A small camera drone needs a surround for its front lamp panel that continues the body's shape forward; 100,000 are needed a year. Take the midpoint between the two fixing screws as datum. The upper body shell offers bosses of 3.8 mm diameter for 1.7 mm screws, 20 mm to each side, and the screws come from below. From 5.6 mm above the boss ends upward, this shell also reaches forward over the part: its edge is 33 mm wide at 10.5 mm ahead of the datum and widens to about 61 mm at 2.5 mm behind it. This edge leans back by 1° as it rises, and so lies 0.15 to 0.3 mm behind these places. The lamp panel is glued in from behind. Its flat front is 30.4 mm wide and lies 20 mm ahead, and its wings sweep back at 49°. The body is about 63.5 mm wide where it meets the part. Expect light bumps and parcel handling, in dry air at 0 to 40 °C.

The part only has to frame the panel and meet the body neatly, so I make it an open sleeve instead of a closed nose. It is moulded in ABS with 1.2 mm walls, which takes light bumps and matches the body.

The outside tapers toward the front, so the cavity can leave forward while the core fills the inside. The front is cut along the panel's three facets: a flat 20 mm ahead of the screws, and two wings at 49°. Panel and rim then end flush.

At the top, the sleeve is cut back along the upper shell's edge with a narrow gap, so that tolerances don't make the two collide. The floor runs on under the bosses and has two 2 mm clearance holes, 40 mm apart. They lie across the mould's opening direction, so one slide from below cores both.

The model, in build123d:

```python
"""Nose cap. The front points to -y, and z is up. The datum midway between the screws lies at x = 0, y = -65.2; the bosses end at z = 41.4."""

import math
from bisect import bisect
from functools import cache
from build123d import *

WALL = 1.2
DRAFT = 1
FINE_DRAFT = 0.6  # ribs, pins, bores and long slides
CLEAR_D = 2
KNEE_Z = 47  # where the flank starts to curve in
FRONT_Y = -62.7
BROW_Y, BROW_HALF, BROW_END = -75.7, 16.5, 30.3  # the seam behind the nose cap
SEAM_GAP = 0.3
NOSE = [(-88, 24, 51.6, 51.2, 45.6), (-84, 26.5, 53.1, 52.7, 44.4), (-76, 30, 55.9, 55.4, 41.9), (-69, 31.2, 56.8, 56.3, 40.2), (-61, 31.9, 57.5, 57, 40)]
NOSE_Y, NOSE_HALF, NOSE_ANGLE = -85.2, 15.2, 49  # the flat of the face, and how far its wings sweep back
NOSE_SCREW_X, NOSE_SCREW_Y = 20, -65.2


def level(axis, at):
    """The sketch plane square to an axis: (y, z) across x, (x, z) across y, (x, y) across z."""
    return {"x": Plane.YZ.offset(at), "y": Plane.XZ.offset(-at), "z": Plane.XY.offset(at)}[axis]


def lean(height, draft=DRAFT):
    return abs(height) * math.tan(math.radians(draft))


def rect(x0, x1, y0, y1, r=0):
    return [(x0, y0, r), (x1, y0, r), (x1, y1, r), (x0, y1, r)]


def both_sides(corners):
    """The corners of a right half, and their mirror images."""
    return corners + [(-x, *rest) for x, *rest in reversed(corners)]


def outline(corners, inset=0):
    """The edges of a closed outline through corners (x, y) or (x, y, radius), moved inward by inset."""
    points = [Vector(*c[:2]) for c in corners]
    if sum(a.cross(b).Z for a, b in zip(points, points[1:] + points[:1])) < 0:
        return outline(corners[::-1], inset)
    turns = []
    for k, corner in enumerate(corners):
        into, out = (points[k] - points[k - 1]).normalized(), (points[(k + 1) % len(points)] - points[k]).normalized()
        bend = math.atan2(into.cross(out).Z, into.dot(out))
        inward = Vector(-into.Y - out.Y, into.X + out.X).normalized()
        tip, side = points[k] + inward * (inset / math.cos(bend / 2)), math.copysign(1, bend)
        radius = max(corner[2] - side * inset, 0.15) if corner[2:] and corner[2] else 0
        reach = radius * math.tan(abs(bend) / 2)
        turns.append((tip - into * reach, tip + inward * (side * radius * (1 / math.cos(bend / 2) - 1)), tip + out * reach))
    edges = []
    for (start, middle, end), following in zip(turns, turns[1:] + turns[:1]):
        if (end - start).length > 1e-6:
            edges.append(Edge.make_three_point_arc(start, middle, end))
        if (following[0] - end).length > 1e-6:
            edges.append(Edge.make_line(end, following[0]))
    return edges


def stacked(corners, steps, axis="z"):
    """A solid through the outline at each of steps (place along the axis, inset); its walls are planes and cones."""
    rings = [[level(axis, at) * edge for edge in outline(corners, inset)] for at, inset in steps]
    faces = [Face(Wire(rings[0])), Face(Wire(rings[-1]))]
    for a, b in (pair for lower, upper in zip(rings, rings[1:]) for pair in zip(lower, upper)):
        if a.geom_type == GeomType.LINE:
            faces.append(Face(Wire.make_polygon([a @ 0, a @ 1, b @ 1, b @ 0])))
        elif (a.arc_center - b.arc_center).cross(a.normal()).length < 1e-7:
            faces.append(Face.revolve(Edge.make_line(a @ 0, b @ 0), math.degrees(a.length / a.radius), Axis(a.arc_center, (a % 0).cross(a % 0.1))))
        else:
            faces.append(Face.make_surface_from_curves(a, b))
    return Solid(Shell(faces)).fix()


def prism(corners, start, end, draft=DRAFT, axis="z", inset=0, edge=0):
    """An outline extruded from start to end, narrowing by draft, with a chamfer of edge at the end."""
    shoulder = end - math.copysign(edge, end - start)
    steps = [(start, inset), (shoulder, inset + lean(shoulder - start, draft))]
    return stacked(corners, steps + ([(end, steps[1][1] + edge)] if edge else []), axis)


def slab(corners, start, end, axis="z", inset=0):
    return prism(corners, start, end, 0, axis, inset)


def turned(steps, at=(0, 0), axis="z"):
    """A round body about an axis through at, from steps (diameter, place along the axis); its seam lies off the main planes."""
    sign = -1 if axis == "y" else 1
    points = [(0, steps[0][1]), *steps, (0, steps[-1][1])]
    profile = Face(Wire.make_polygon([(d / 2, 0, sign * along) for d, along in points]))
    return level(axis, 0) * Solid.revolve(profile, 360, Axis.Z).rotate(Axis.Z, 17).translate(Vector(*at))


def peg(at, d, start, end, draft=FINE_DRAFT, axis="z", edge=0):
    """A boss, pin or hole of diameter d at start that narrows by draft toward its end, and is chamfered there by edge."""
    tip = d - 2 * lean(end - start, draft)
    ends = [(tip, end - math.copysign(edge, end - start)), (tip - 2 * edge, end)] if edge else [(tip, end)]
    return turned([(d, start), *ends], at, axis)


def between(rows, at):
    """The row at a place between the given ones, on smooth curves that never overshoot them."""
    k = min(max(bisect([r[0] for r in rows], at) - 1, 0), len(rows) - 2)
    rate = lambda i, j: (rows[i + 1][j] - rows[i][j]) / (rows[i + 1][0] - rows[i][0])

    def slope(i, j):
        p, q = rate(max(i - 1, 0), j), rate(min(i, len(rows) - 2), j)
        return 2 * p * q / (p + q) if p * q > 0 else 0

    h = rows[k + 1][0] - rows[k][0]
    t = (at - rows[k][0]) / h
    return [(1 + 2 * t) * (1 - t) ** 2 * rows[k][j] + t * (1 - t) ** 2 * h * slope(k, j) + t * t * (3 - 2 * t) * rows[k + 1][j] + t * t * (t - 1) * h * slope(k + 1, j)
            for j in range(1, len(rows[0]))]


def stations(rows, count):
    return [rows[0][0] + (rows[-1][0] - rows[0][0]) * k / count for k in range(count + 1)]


def section(y, crown, runs):
    """A symmetric section across y: an arched top, the runs of its right side (lines, or control points of curves), a flat bottom."""
    (x, z), (foot_x, foot_z) = runs[0][0], runs[-1][-1]
    runs = [[(-x, z), (0, 2 * crown - z), (x, z)], *runs, [(foot_x, foot_z), (-foot_x, foot_z)], *([(-a, b) for a, b in run[::-1]] for run in runs[::-1])]
    return Wire([(Edge.make_line if len(run) == 2 else Edge.make_bezier)(*[Vector(a, y, b) for a, b in run]) for run in runs])


NOSE_SCREWS = [(s * NOSE_SCREW_X, NOSE_SCREW_Y) for s in (-1, 1)]
NOSE_FLOOR_Z = between(NOSE, NOSE_SCREW_Y)[3]


@cache
def snout(wall=0):
    """The tapering nose; with wall, the room in it."""
    sections = []
    for y in stations(NOSE, 9):
        half, crown, z, bottom = between(NOSE, y)
        half, crown, z, bottom = half - wall * 1.03, crown - wall, z - wall, bottom + wall
        x, waist = half - 11.5 + wall, (z + bottom) / 2 - 1
        upper = [(x, z), (half - 0.8, z - 0.5), (half, z - 0.1 * (z - waist) - 0.5), (half, waist)]
        lower = [(half, waist), (half, bottom + 0.35 * (waist - bottom)), (half - 2.5, bottom), (half - 7.5 + wall, bottom)]
        sections.append(section(y, crown, [upper, lower]))
    return Solid.make_loft(sections)


def on_wing(x):
    """The y of the face at x."""
    return NOSE_Y + max(abs(x) - NOSE_HALF, 0) * math.tan(math.radians(NOSE_ANGLE))


def behind_face(inset=0, rear=FRONT_Y - SEAM_GAP):
    """All that lies behind the three facets of the face."""
    return slab(both_sides([(NOSE_HALF, NOSE_Y, 5), (33.5, on_wing(33.5)), (40, on_wing(33.5)), (40, -40)]), 30, 65, inset=inset) & slab(rect(-50, 50, -99, rear), 30, 65)


@cache
def behind_brow():
    """What the upper shell takes from the top of the nose."""
    return slab(both_sides([(BROW_HALF, BROW_Y, 8), (BROW_END + 3, FRONT_Y + 3 * (FRONT_Y - BROW_Y) / (BROW_END - BROW_HALF)), (BROW_END + 3, -50)]), KNEE_Z, 65, inset=-SEAM_GAP + 0.2)


def nose_holes():
    return [peg(at, CLEAR_D, NOSE_FLOOR_Z - 1, NOSE_FLOOR_Z + WALL + 0.5, 0) for at in NOSE_SCREWS]


@cache
def make_nose_cap():
    with BuildPart() as cap:
        add(snout())
        add(behind_face(), mode=Mode.INTERSECT)
        add([snout(WALL)], mode=Mode.SUBTRACT)
        add(behind_brow(), mode=Mode.SUBTRACT)
        add(nose_holes(), mode=Mode.SUBTRACT)
    return cap.part


result = make_nose_cap()
```
